Two of these hold down the battery of an automatic truck, 200 mm either side of its middle. The battery goes in and out from above, by hoist.

- Battery: 212 kg, in an open-topped steel case with 5 mm walls. It can slide 3 mm forward or back from its middle place.
- A steel bulkhead stands 3 mm in front of the case. For each hook it has two M6 threads, 28 mm apart and 30 mm above the case's rim.
- Inside the case, bare cell links begin 28 mm below the rim and about 53 mm from the bulkhead. Nothing may touch them.
- The closed lid lies 83 mm above the rim.
- Load: if the truck tips over, the two together must hold the battery's full weight, so 1.04 kN each.
- The hooks come off at each battery change.
- Indoor air; 300 pieces a year.

The rim lies only 3 to 8 mm from the bulkhead, or up to 11 mm with the battery slid back, so a short bracket can reach over it. A strip of 3 mm S235, 50 mm wide, is laser-cut and bent.

One leg stands 45 mm up the bulkhead, with two upright slots for the M6 screws. The other runs 32 mm across the rim and rests on it. Its end turns down at a slope, to 18 mm below the rim. That keeps 10 mm above the level of the cell links and about 7 mm short of them, or 4 mm with the battery slid forward.

Round 6.6 mm holes let the hook move only 0.3 mm up or down. The heights of the case and of the welded bay vary by more than that, and if the rim stands high, the screws miss their threads. The slots are therefore 6.6 mm wide and 12 mm long. They give the hook 3 mm either way, so that it can be set down on each battery's rim. Each screw has a washer, since its head would bear on little more than the slot's edges.

Under 1.04 kN, the rim pushes at most 11 mm from the bulkhead, with the battery slid back. The bend then sees 1,040 × 11 / (50 × 3² / 6) = 153 MPa. Across the two slots, 36.8 mm of the width is left, and the same moment gives 207 MPa, still below the 235 MPa at which S235 yields.

The rim pushes along the slots, so the screws' grip must hold the hook. Tightened to 9 N m, M6 screws of class 8.8 press with about 7.5 kN each. At a friction of 0.1, for painted faces, two hold 2 × 7.5 × 0.1 = 1.5 kN, against 1.04 kN. Should they slip all the same, the slots' ends stop the hook within 6 mm.

With two screws out, the hook lifts away and leaves the battery's path free.

The part in FreeCAD (millimetres):

```python
"""Battery hook."""

import math

import FreeCAD as App
import Part
from FreeCAD import Vector

SIDES = (1, -1)  # +x first
DECK_Z = 210
DECK_T = 20
DECK_TOP = DECK_Z + DECK_T
BATTERY, HOOK_X, HOOK = (621, 209, 627), 200, (50, 45, 3)
BATTERY_TOP = DECK_TOP + BATTERY[2]
CLEAR = {3: 3.4, 4: 4.5, 5: 5.5, 6: 6.6, 8: 9, 10: 11, 12: 13.5, 16: 17.5}
HOOK_SLOT = (12, CLEAR[6])  # upright, to set the hook down on each battery's rim; a washer goes under each screw's head


def outline(points):
    """A face in the YZ plane through (y, z) or (y, z, corner radius)."""
    corners = [Vector(0, p[0], p[1]) for p in points]
    bends = []
    for i, p in enumerate(points):
        corner = corners[i]
        if len(p) == 2:
            bends.append((corner,))
            continue
        r = p[2]
        a = (corners[i - 1] - corner).normalize()
        b = (corners[(i + 1) % len(corners)] - corner).normalize()
        half = a.getAngle(b) / 2
        start = corner + a * (r / math.tan(half))
        middle = corner + (a + b).normalize() * (r / math.sin(half) - r)
        end = corner + b * (r / math.tan(half))
        bends.append((start, middle, end))
    edges = []
    for i, bend in enumerate(bends):
        edges.append(Part.LineSegment(bends[i - 1][-1], bend[0]).toShape())
        if len(bend) == 3:
            edges.append(Part.Arc(*bend).toShape())
    return Part.Face(Part.Wire(edges))


def folded(points, t, r):
    """The section of a sheet of thickness t that lies to the left of the points, bent to the inside radius r."""
    ways = [(Vector(*b) - Vector(*a)).normalize() for a, b in zip(points, points[1:])]
    near, far = [], []
    for p, u, v in zip(points, [ways[0], *ways], [*ways, ways[-1]]):
        q = Vector(*p) + Vector(-u.y - v.y, u.x + v.x, 0) * (t / (1 + u.dot(v)))
        turn = u.cross(v).z
        near.append((*p, r + t * (turn > 0)) if turn else p)
        far.append((q.x, q.y, r + t * (turn < 0)) if turn else (q.x, q.y))
    return outline([*near, *reversed(far)])


def upright_slot(x, z, length, width, depth):
    """A slot along z, centred on (x, z), from the XZ plane to y = depth."""
    r, h = width / 2, (length - width) / 2
    a, b = Vector(x - r, 0, z - h), Vector(x - r, 0, z + h)
    c, d = Vector(x + r, 0, z + h), Vector(x + r, 0, z - h)
    wire = Part.Wire([
        Part.LineSegment(a, b).toShape(),
        Part.Arc(b, Vector(x, 0, z + length / 2), c).toShape(),
        Part.LineSegment(c, d).toShape(),
        Part.Arc(d, Vector(x, 0, z - length / 2), a).toShape(),
    ])
    return Part.Face(wire).extrude(Vector(0, depth, 0))


HOOK_SCREWS = [(side * HOOK_X + x, BATTERY_TOP + 30) for side in SIDES for x in (-14, 14)]

wide, leg, t = HOOK
section = folded([(0, leg), (0, 0), (32, 0), (44, -18)], t, t)
hook = section.translated(Vector(-wide / 2, 0, 0)).extrude(Vector(wide, 0, 0))
for x, z in HOOK_SCREWS[:2]:
    hook = hook.cut(upright_slot(x - HOOK_X, z - BATTERY_TOP, *HOOK_SLOT, t))

result = hook
Part.show(result)
```
